- Closes the back of a finger pocket in a drawer front, so that fingers don't meet the clothes inside.
- Datum: the front's flat back face; heights down from its top edge.
- Pocket in the front: 320 long, open at the top, its floor 50 down, corners R10, cut 11 mm into the board from behind.
- The lip that the fingers hook over ends 27 down.
- Fingers up to 18 mm thick must pass between lip and plate.
- Flat back face free for gluing: 540 wide.
- Nothing may rise above the front's top edge; the drawer closes under a board 3 mm higher.
- The pull acts on the lip. This piece feels only the backs of the fingers.
- Three per chest, 9,000 a year.

The front gives 11 mm of the depth, so this piece must add at least 7 mm at the lip, yet it need not be thick at the top. A wedge does that: 6 mm thick at its upper edge and 23 mm at its lower, with the back leaning 15°. A recess parallel to the back adds 9 mm at the lip, which makes 20 mm in all, and more below, where the fingertips curl.

Beech suits a small piece that hands touch. It is sawn from a bevelled strip, then laid on its flat back while a router cuts the recess straight down. That leaves a floor 4 mm thick, enough where no pull acts.

The plate is 350 mm long and 65 mm high. Round the 320 x 50 mm recess this leaves a 15 mm land at both ends and below: 350 x 65 − 320 x 50 = 6,750 mm² of glue, with no screws near the fingers.

CAD program (OpenSCAD, mm):

```openscad
// Grip plate.

$fn = 96;

NOTCH_R = 10;
GRIP_L = 320;
GRIP_H = 50;
// closes the pocket from behind; thickness and recess at its upper edge
PLATE_L = 350;
PLATE_T = 6;
PLATE_RECESS = 2;
// the plate is a wedge, so that the pocket is 20 wide at the lip
PLATE_H = 65;
PLATE_LEAN = 15;

RECESS_H = GRIP_H * cos(PLATE_LEAN);

// The wedge with its back upright; its slanted face is glued to the drawer's front.
module plate_section() {
    low = -PLATE_H * cos(PLATE_LEAN);
    polygon([
        [0, 0],
        [-PLATE_H * sin(PLATE_LEAN), low],
        [PLATE_T, low],
        [PLATE_T, -PLATE_T * tan(PLATE_LEAN)]
    ]);
}

module recess() {
    translate([0, PLATE_RECESS, 0])
        rotate([90, 0, 0])
            linear_extrude(height = PLATE_H)
                offset(r = NOTCH_R)
                    offset(delta = -NOTCH_R)
                        square([GRIP_L, 2 * RECESS_H], center = true);
}

module plate() {
    difference() {
        rotate([90, 0, 90])
            linear_extrude(height = PLATE_L, center = true)
                plate_section();
        recess();
    }
}

plate();
```
